This is the visible forearm of a robot figure: a cover round a 20 mm steel rod that does all the carrying. Distances run along the forearm from the elbow, where its line meets the upper arm's.

- The upper arm's cover, 63 mm thick at the elbow, meets it at 107°. The two are bonded there.
- The rod bends with a 40 mm radius and is straight on the forearm's line from 30 mm on.
- The hand starts at 215, with a round wrist of 50 mm. Its spigot, 44.8 mm in diameter and 12 mm long, with a 40 mm bore, goes into the forearm.
- A 4 mm cable comes round the outside of the bend, 20.5 mm from the line, and must leave underneath at 175.
- Guests will touch it.
- The same part should serve left and right; 240 a year.

As the rod carries the trays, this can be a light shell. It is printed in PETG with a 2.4 mm wall and painted, and tapers from 63 mm at the elbow to 50 mm at the wrist.

The elbow end is cut on the plane that halves the 107°, less 0.1 mm for the bond. Both covers then meet in the same oval.

Inside, a 23 mm sleeve with a 20.4 mm bore is bonded to the rod. It starts at 60, well past the bend, and runs to the wrist, where the hollow spigot passes round it. Four ribs tie it to the shell and leave lanes between them, one of which takes the cable. They stop at least 24 mm short of the wrist, so that the hand's spigot goes in.

The cable leaves by a 10 mm hole whose elbow side is pointed. Printed standing on its wrist, the hole then closes without support. The shape is symmetrical about the bend's plane, so one part fits both arms.

CAD program (CadQuery, mm):

```python
"""Forearm, along z from the elbow to the wrist; x points to the inside of the bend, which is up on the robot."""

import math
import cadquery as cq

LEAN, TOE_IN = 17, 7  # upper arm forward, forearm inward
ARM_WALL = 2.4
ARM_D = 67
ELBOW_D = 63
WRIST_D = 50
FOREARM_L = 215
CORE_D = 20
ELBOW_GLUE = 0.2  # the bonded seam between the two covers
ARM_SLEEVE = 23
ARM_RIB_FROM = 60
ARM_OUTLET = 175
HAND_SPIGOT = 12
ARM_UP = cq.Vector(0, math.sin(math.radians(LEAN)), math.cos(math.radians(LEAN)))


def forward(side):
    return cq.Vector(-side * math.sin(math.radians(TOE_IN)), -math.cos(math.radians(TOE_IN)), 0)


ELBOW_ANGLE = ARM_UP.getAngle(forward(1))  # radians
MITRE = cq.Plane((0, 0, 0), (0, 1, 0), (-math.cos(ELBOW_ANGLE / 2), 0, math.sin(ELBOW_ANGLE / 2)))
RIB_ANGLES = [45 + 90 * k for k in range(4)]


def limb_form(length, end_d, inset=0.0):
    """A tapering limb along z from the elbow."""
    radius = ELBOW_D / 2 - inset
    return (
        cq.Workplane("XZ")
        .moveTo(0, length)
        .lineTo(0, -ELBOW_D / 2)
        .lineTo(radius, -ELBOW_D / 2)
        .lineTo(radius, ELBOW_D / 2)
        .tangentArcPoint((end_d / 2 - inset, length), relative=False)
        .close()
        .revolve(360, (0, 0, 0), (0, 1, 0))
        .rotate((0, 0, 0), (0, 0, 1), RIB_ANGLES[0])
    )


def limb_shell(length, end_d):
    """A limb's cover, mitred at the elbow; four ribs carry its sleeve on the core, and the cable runs between them."""
    near, far, top = ARM_SLEEVE / 2 - 1, ARM_D / 2, length - HAND_SPIGOT - 1
    rib = (
        cq.Workplane("XZ")
        .polyline([(near, ARM_RIB_FROM), (far, ARM_RIB_FROM), (far, top), (near, top - 1.2 * (far - near))])
        .close()
        .extrude(ARM_WALL / 2, both=True)
    )
    cavity = limb_form(length, end_d, ARM_WALL)
    for angle in RIB_ANGLES:
        cavity = cavity.cut(rib.rotate((0, 0, 0), (0, 0, 1), angle))

    sleeve = cq.Workplane("XY", origin=(0, 0, ARM_RIB_FROM)).circle(ARM_SLEEVE / 2).extrude(length - ARM_RIB_FROM)
    core = cq.Workplane("XY").circle(CORE_D / 2 + 0.2).extrude(length)
    beyond_mitre = cq.Workplane(MITRE).workplane(offset=ELBOW_GLUE / 2).rect(3 * length, 3 * length).extrude(2 * length)
    return (
        limb_form(length, end_d)
        .cut(cavity)
        .union(sleeve)
        .cut(core)
        .intersect(beyond_mitre)
        .faces(cq.selectors.ParallelDirSelector(MITRE.zDir))
        .edges()
        .chamfer(0.6)
    )


# the cable's outlet, pointed toward the elbow
outlet = (
    cq.Workplane(cq.Plane((0, 0, ARM_OUTLET), (0, 0, 1), (-1, 0, 0)))
    .circle(5)
    .extrude(ELBOW_D)
    .polyline([(-3.5, 3.5), (-8, 0), (-3.5, -3.5)])
    .close()
    .extrude(ELBOW_D)
)

result = limb_shell(FOREARM_L, WRIST_D).cut(outlet)
```
